A servo's second reduction stage runs on the same axis as its motor, and a fixed turret is in the way. Design the wheel to suit.

All heights are from the case's underside. The turret is 6.2 mm across and ends at z=31.8. The driving pinion, at 9.0 mm centres, has 11 teeth, module 0.3, 20°, shift +0.4, with its teeth from z=27.8 to 30.35; the ratio is 49:11. The wheel must carry a 12-tooth pinion, module 0.3, 20°, shift +0.4, on its own axis. That pinion's toothed stub is 4.0 mm across its tips and runs from z=31.85 up to a shoulder at z=34.4.

Neighbours: a wheel face at z=27.8 below; a gear 7.34 mm across at 9.0 mm centres, from z=30.4 up; another wheel at z=35.1 above. Torque 0.18 N m at stall, 800 rpm, greased. 50,000 a year.

The teeth have to lie low, beside the turret, while the pinion starts above it. A bell joins the two levels: a 49-tooth rim at the bottom, a wall 1 mm thick and 9 mm across outside, and a solid roof.

The 7 mm bore clears the turret by 0.4 mm all round. The roof's underside is at z=32.0, above the pinion's foot, so the pinion and not the wheel rests on the turret. The roof is 2.4 mm thick and has a toothed hole, 0.04 mm tight on the stub's tips, so the stub's teeth carry the torque.

The rim runs from z=28.3 to 29.9. That leaves 0.5 mm to the gears below and above, and the full 1.6 mm face meets the driving pinion.

Tooth load is 0.18 N m / 7.35 mm = 24.5 N, or roughly 150 MPa at the root. Brass is enough, and the bell turns quickly from bar before it is broached and hobbed.

The part in FreeCAD (millimetres):

```python
"""Second wheel. Its z = 0 is the rim's underside, 28.3 mm above the case's underside."""

import math
import FreeCAD as App
import Part
from FreeCAD import Vector


class Gear:
    def __init__(self, module, teeth, shift, angle):
        self.module, self.teeth, self.shift, self.angle = module, teeth, shift, angle


class Mesh:
    def __init__(self, pinion, wheel):
        self.pinion, self.wheel = pinion, wheel


def mesh(module, pinion, wheel, shift=0.4, angle=20):
    """The pinion's profile is shifted out, and the wheel's in by as much."""
    return Mesh(Gear(module, pinion, shift, angle), Gear(module, wheel, -shift, angle))


FIRST_MESH = mesh(0.3, 11, 49)
SECOND_MESH = mesh(0.3, 12, 48)
BACKLASH = 0.02  # off each tooth
STUB_PRESS = 0.04
GEAR_EDGE = 0.1
STUB_PLAY = 0.01  # across each stub tooth: its tip centres the wheel
SECOND_FACE, SECOND_STUB_D, SECOND_PILOT_D = 1.6, 4, 3.2
BELL_D, BELL_H, BELL_BORE, BELL_DEPTH = 9, 6.1, 7, 3.7
LEAD_IN = 0.3
ORIGIN, Z_AXIS = Vector(0, 0, 0), Vector(0, 0, 1)


def section(points):
    """Half a section, (radius, z), to revolve about z."""
    corners = [Vector(r, 0, z) for r, z in points]
    return Part.Face(Part.makePolygon(corners + corners[:1]))


def tip_d(gear):
    return gear.module * (gear.teeth + 2 + 2 * gear.shift)


def polar(r, angle):
    return Vector(r * math.cos(angle), r * math.sin(angle), 0)


def half_tooth(gear, r, backlash):
    """Half the angle that an involute tooth covers at radius r."""
    module, teeth, shift = gear.module, gear.teeth, gear.shift
    a = math.radians(gear.angle)
    here = math.acos(min(1, module * teeth / 2 * math.cos(a) / r))
    thickness = module * (math.pi / 2 + 2 * shift * math.tan(a)) - backlash
    return thickness / (module * teeth) + math.tan(a) - a - math.tan(here) + here


def tooth_gaps(gear, height, backlash=BACKLASH):
    """The gaps between involute teeth; one tooth points along +x."""
    module, teeth = gear.module, gear.teeth
    root = module * (teeth / 2 - 1.25 + gear.shift)
    out = tip_d(gear) / 2 + 0.05 * module
    start = module * teeth / 2 * math.cos(math.radians(gear.angle))
    middle = (start + out) / 2

    def flank(r, side):
        return polar(r, side * (math.pi / teeth - half_tooth(gear, r, backlash)))

    edges = [Part.Arc(flank(start, -1), flank(middle, -1), flank(out, -1)).toShape()]
    edges += Part.makePolygon([flank(out, -1), Vector(out + module, 0, 0), flank(out, 1)]).Edges
    edges.append(Part.Arc(flank(out, 1), flank(middle, 1), flank(start, 1)).toShape())
    edges += Part.makePolygon([flank(start, 1), flank(root, 1), flank(root, -1), flank(start, -1)]).Edges
    gap = Part.Face(Part.Wire(edges)).extrude(Vector(0, 0, height))
    return [gap.rotated(ORIGIN, Z_AXIS, (i + 0.5) * 360 / teeth) for i in range(teeth)]


def stub_hole(gear, stub_d, pilot_d, height):
    """The broached hole that takes a pinion's stub teeth, tight on their round tips."""
    gaps = tooth_gaps(gear, height, BACKLASH - STUB_PLAY)
    stub = Part.makeCylinder((stub_d - STUB_PRESS) / 2, height)
    stub = stub.rotated(ORIGIN, Z_AXIS, 180 / gear.teeth)  # its seam falls in a gap
    pilot = Part.makeCylinder(pilot_d / 2 + 0.01, height)
    return stub.cut(gaps).fuse(pilot).removeSplitter()


def bell_section():
    r, e = tip_d(FIRST_MESH.wheel) / 2, GEAR_EDGE
    return [(BELL_BORE / 2, 0), (r - e, 0), (r, e), (r, SECOND_FACE - e), (r - e, SECOND_FACE), (BELL_D / 2, SECOND_FACE),
            (BELL_D / 2, BELL_H - LEAD_IN), (BELL_D / 2 - LEAD_IN, BELL_H), (SECOND_PILOT_D / 2 + e, BELL_H),
            (SECOND_PILOT_D / 2, BELL_H - e), (SECOND_PILOT_D / 2, BELL_DEPTH), (BELL_BORE / 2, BELL_DEPTH)]


gear = FIRST_MESH.wheel
blank = section(bell_section()).revolve(ORIGIN, Z_AXIS, 360)
blank = blank.rotated(ORIGIN, Z_AXIS, 180 / gear.teeth)  # its seam falls in a gap
hole = stub_hole(SECOND_MESH.pinion, SECOND_STUB_D, SECOND_PILOT_D, BELL_H)

result = blank.cut(tooth_gaps(gear, SECOND_FACE)).cut(hole)
Part.show(result)
```
